Between the shaft of a drop tester and its force sensor there is a gap of 42 mm. This part bridges it and passes on the blow. Heights are from the sensor's upper face.

- The sensor has an M10 stud, 10 mm long, on its axis.
- Its lead leaves upward through a 6 mm outlet, 15 mm from the axis and 10 mm high.
- The shaft's end face is at 42 mm. It is 25 mm in diameter, with a 13 mm recess 5 mm deep and an M12 thread to 30 mm.
- Sensor and shaft must be coaxial.
- The greatest compression is 10 kN, the sensor's limit.
- The part must be tightened with an ordinary spanner that does not touch the lead.
- It must stay tight under repeated blows.

The tester is used indoors, and one part is needed a year.

The lead outlet begins 12 mm from the axis, so a 20 mm diameter leaves it 2 mm clear. The spanner flats are 17 mm across and start at 22 mm, well above the outlet. The lead itself rises past them, where the spanner's jaws, which reach about 18 mm from the axis, would meet it. It is therefore left untied and bent outward between outlet and spanner while the part is tightened.

A 12.96 mm spigot enters the shaft's recess and centres the part, which a thread alone would not do. It is 4 mm long, so it does not reach the recess floor and the shoulder seats first. Above it are a thread relief and 15 mm of M12 thread. The lower end is tapped M10, 13 mm deep for the 10 mm stud.

At 10 kN the shoulder sees about 55 MPa, and the section round the M10 hole 42 MPa. Stainless 303 carries this, machines freely and needs no coating. Stud, spigot and shoulder are turned in one chucking so that they run true. Thread locker holds both joints.

CAD program (FreeCAD, mm):

```python
"""Adapter."""

import math
import FreeCAD as App
import Part
from FreeCAD import Vector

PITCH = {3: 0.5, 4: 0.7, 5: 0.8, 6: 1, 8: 1.25, 10: 1.5, 12: 1.75}
TAP_DRILL = {3: 2.5, 4: 3.3, 5: 4.2, 6: 5, 8: 6.8, 10: 8.5, 12: 10.2}
DRILL_POINT = 118
LEAD_IN = 0.5
THREAD_LEAD = {4: 0.5, 8: 0.8, 12: 1.2}
RELIEF = {4: (2.9, 1.5), 12: (9.4, 4)}  # DIN 76 short run-outs: diameter, length
TUP_THREAD = 13
ADAPTER_D, ADAPTER_L, ADAPTER_FLATS, ADAPTER_FLAT_Z = 20, 42, 17, (22, 36)
SPIGOT_D, SPIGOT_L, ADAPTER_STUD = 12.96, 4, 23


def drill_point(d):
    return d / 2 / math.tan(math.radians(DRILL_POINT / 2))


def pilot_depth(d, depth):
    """A blind tapped hole is drilled three pitches deeper than its thread."""
    return depth + 3 * PITCH[d]


def blind_tapped(d, depth):
    """A blind tapped hole from the face at z = 0 up: the thread, the pilot above it and the drill's point."""
    pilot, floor = TAP_DRILL[d] / 2, pilot_depth(d, depth)
    thread = Part.makeCylinder(d / 2, depth)
    drill = Part.makeCylinder(pilot, floor)
    point = Part.makeCone(pilot, 0, drill_point(2 * pilot), Vector(0, 0, floor))
    return thread.multiFuse([drill, point]).removeSplitter()


relief_d, relief_l = RELIEF[12]
top = ADAPTER_L + ADAPTER_STUD
thread_l = ADAPTER_STUD - SPIGOT_L - relief_l

body = Part.makeCylinder(ADAPTER_D / 2, ADAPTER_L)
body = body.makeChamfer(LEAD_IN, [e for e in body.Edges if abs(e.CenterOfMass.z) < 1e-6])

spigot = Part.makeCylinder(SPIGOT_D / 2, SPIGOT_L, Vector(0, 0, ADAPTER_L))
relief = Part.makeCylinder(relief_d / 2, ADAPTER_STUD - thread_l, Vector(0, 0, ADAPTER_L))

stud = Part.makeCylinder(12 / 2, thread_l, Vector(0, 0, top - thread_l))
stud = stud.makeChamfer(THREAD_LEAD[12], [e for e in stud.Edges if abs(e.CenterOfMass.z - top) < 1e-6])

adapter = body.multiFuse([spigot, relief, stud]).removeSplitter()

for side in (-1, 1):
    x = side * (ADAPTER_FLATS + ADAPTER_D) / 2
    flat = Part.makeBox(
        ADAPTER_D,
        ADAPTER_D,
        ADAPTER_FLAT_Z[1] - ADAPTER_FLAT_Z[0],
        Vector(x - ADAPTER_D / 2, -ADAPTER_D / 2, ADAPTER_FLAT_Z[0]),
    )
    adapter = adapter.cut(flat)

adapter = adapter.cut(blind_tapped(10, TUP_THREAD))

result = adapter
Part.show(result)
```
